One flat, three-sided facet of a drone's nose needs a skin with a battery hatch in it.

Datum: the nose point; x along the lower edge, y up the facet.

- Pod corners: (0, 0), (1218, 0), (1344, 1022).
- Strips behind the edges, with 3.2 mm rivets 100 mm apart. Lower edge: 26 mm in, 205 to 1,105 from the nose. Upper edge: 16 mm in, 105 to 1,505 from the nose. Rear edge: 16 mm in, 105 to 905 from the top. Hands touch the lower edge.
- Hatch opening, from its hinge's middle at (917, 271), turned −68.5°: (−218, 0), (220, 0), (105, −295), (−218, −295), corner radii 35.
- Hinge: five rivets, 54 mm apart, 11 mm outside the opening.
- An upright 38 mm mast stands at the top corner. Its axis is 48° off the facet's normal, tilted toward a line 69° from x, up the facet.
- Stiffening angles are bonded on later. So is a 1.5 mm doubler behind the hatch opening: it reaches 22 mm beyond the opening, takes the hinge's rivets and carries the hatch's seal.
- Weatherproof, light; 20 a year.

With strips along every edge and angles to be bonded behind, the skin itself can be thin. I take 0.5 mm 6061-T6, laser-cut with its opening and all 39 rivet holes, then rounded at the edges by hand and painted. It stays flat, so a replacement needs no forming tool.

The upper and rear edges stop 5 mm inside the pod's edge, which leaves the strip's bend showing between neighbouring panels and room for sealant. Along the lower edge I stop 9 mm short. Hands reach there, and they then meet the round bend before the cut edge.

The hatch opening keeps its 35 mm corner radii, since a sharp corner in thin sheet would start a crack. The mast passes aslant through the top corner, so its cut-out is part of an oval with 1.5 mm of clearance round the mast.

CAD program (FreeCAD, mm):

```python
"""Nose panel right."""

import math
import FreeCAD as App
import Part
from FreeCAD import Vector

nose_y, nose_z, pod_pitch = -1310, 132, 18
pod_length, corner_station, pod_half_width = 3775, 1040, 635
apex_station, apex_height = 1575, 610
skin_t = 0.5
seam_gap = 5
front_chine_gap = 9
rivet_hole = 3.3
rivet_pitch = 100
first_rivet = 105
seam_line, chine_line, shoulder_line = 16, 26, 30  # rivet lines from the edge
mast_d = 38
battery_hatch_at, battery_hatch_turn = (917, 271), -68.5
battery_hatch_corners = [(-218, 0), (220, 0), (105, -295), (-218, -295)]
hatch_r = 35
hinge_length = 297
knuckles = 11
hinge_y = 1


def across(v):
    """The same point or direction on the aircraft's other side."""
    return Vector(-v.x, v.y, v.z)


def facet(a, b, c):
    x_dir = b - a
    z_dir = x_dir.cross(c - a)
    return App.Placement(a, App.Rotation(x_dir, z_dir.cross(x_dir), z_dir, "ZXY"))


POD = App.Placement(Vector(0, nose_y, nose_z), App.Rotation(Vector(1, 0, 0), pod_pitch))
nose, tail, apex, corner = (POD.multVec(Vector(*p)) for p in (
    (0, 0, 0), (0, pod_length, 0), (0, apex_station, apex_height), (pod_half_width, corner_station, 0)))
NOSE = facet(nose, corner, apex)


def flat(point):
    """A point in the panel's own coordinates."""
    p = NOSE.inverse().multVec(point)
    return p.x, p.y


def seam_row(a, b, first, second, ends, lines, side):
    """The rivets on one side of the pod's edge from a to b.

    first, second: the corners next to a and b on each facet; the first facet lies left of the edge, seen from outside.
    """
    length = (b - a).Length
    mitres = [min(math.tan((n[k] - p).getAngle(q - p) / 2) for n in (first, second))
              for k, p, q in ((0, a, b), (1, b, a))]
    room = [max(end + 10, (max(lines) + 8) / mitre) for end, mitre in zip(ends, mitres)]
    stations = [s for s in range(first_rivet, int(length - room[1]), rivet_pitch) if s > room[0]]
    place = facet(b, a, second[0]) if side else facet(a, b, first[0])
    return [flat(place.multVec(Vector(length - s if side else s, lines[side], 0))) for s in stations]


nose_seam = seam_row(nose, apex, [across(corner)] * 2, [corner] * 2, (70, 75), (seam_line, seam_line), 1)
shoulder = seam_row(apex, corner, [tail] * 2, [nose] * 2, (75, 55), (shoulder_line, seam_line), 1)
front_chine = seam_row(nose, corner, [apex] * 2, [across(corner), tail], (100, 50), (chine_line, chine_line), 0)
BATTERY_HATCH = App.Placement(Vector(*battery_hatch_at, 0), App.Rotation(Vector(0, 0, 1), battery_hatch_turn))
knuckle = hinge_length / knuckles


def hinge_rivets(hatch):
    """Those of the fixed leaf, on every other knuckle."""
    spots = [hatch.multVec(Vector(knuckle * (k - knuckles // 2), hinge_y + 10, 0)) for k in range(1, knuckles, 2)]
    return [(p.x, p.y) for p in spots]


def holes(spots, d, depth=6):
    """Cutters for the fasteners at `spots`."""
    return [Part.makeCylinder(d / 2, depth, Vector(x, y, -depth / 2)) for x, y in spots]


def prism(points, t, r, z=0):
    corners = [Vector(x, y, z) for x, y in points]
    solid = Part.Face(Part.makePolygon(corners + corners[:1])).extrude(Vector(0, 0, t))
    return solid.makeFillet(r, [e for e in solid.Edges if e.BoundBox.ZLength > t / 2])


def meet(one, other):
    """Where two lines cross; a line is (outward direction x, y, distance from the origin)."""
    det = one[0] * other[1] - one[1] * other[0]
    return (one[2] * other[1] - one[1] * other[2]) / det, (one[0] * other[2] - one[2] * other[0]) / det


def inset(points, gaps):
    """A convex outline with each side moved in by its gap."""
    sides = list(zip(points, points[1:] + points[:1]))
    hand = math.copysign(1, sum(a[0] * b[1] - a[1] * b[0] for a, b in sides))
    lines = []
    for (a, b), gap in zip(sides, gaps):
        nx, ny = hand * (b[1] - a[1]) / math.dist(a, b), hand * (a[0] - b[0]) / math.dist(a, b)
        lines.append((nx, ny, nx * a[0] + ny * a[1] - gap))
    return [meet(lines[k - 1], lines[k]) for k in range(len(lines))]


def opening(r, depth=6):
    """The oval that the upright mast needs in the panel, which it passes aslant."""
    up = NOSE.Rotation.inverted().multVec(Vector(0, 0, 1))
    x, y = flat(apex)
    drop = skin_t / 2 / up.z  # down the mast's axis to the middle of the skin
    centre = Vector(x - up.x * drop, y - up.y * drop, -depth / 2)
    slope = Vector(up.x, up.y, 0).normalize()
    level = Vector(-slope.y, slope.x, 0)
    oval = Part.Ellipse(centre + slope * (r / up.z), centre + level * r, centre)
    return Part.Face(Part.Wire(oval.toShape())).extrude(Vector(0, 0, depth))


def window(at, points, r, depth=6):
    """A cut-out whose corners are given at the place `at`."""
    corners = [at.multVec(Vector(x, y, 0)) for x, y in points]
    return prism([(p.x, p.y) for p in corners], depth, r, -depth / 2)


panel = prism(inset([flat(p) for p in (nose, corner, apex)], [front_chine_gap, seam_gap, seam_gap]), skin_t, 1.5)
panel = panel.cut(opening(mast_d / 2 + 1.5))
panel = panel.cut(window(BATTERY_HATCH, battery_hatch_corners, hatch_r))
panel = panel.cut(holes(nose_seam + shoulder + front_chine + hinge_rivets(BATTERY_HATCH), rivet_hole))

result = panel
Part.show(result)
```
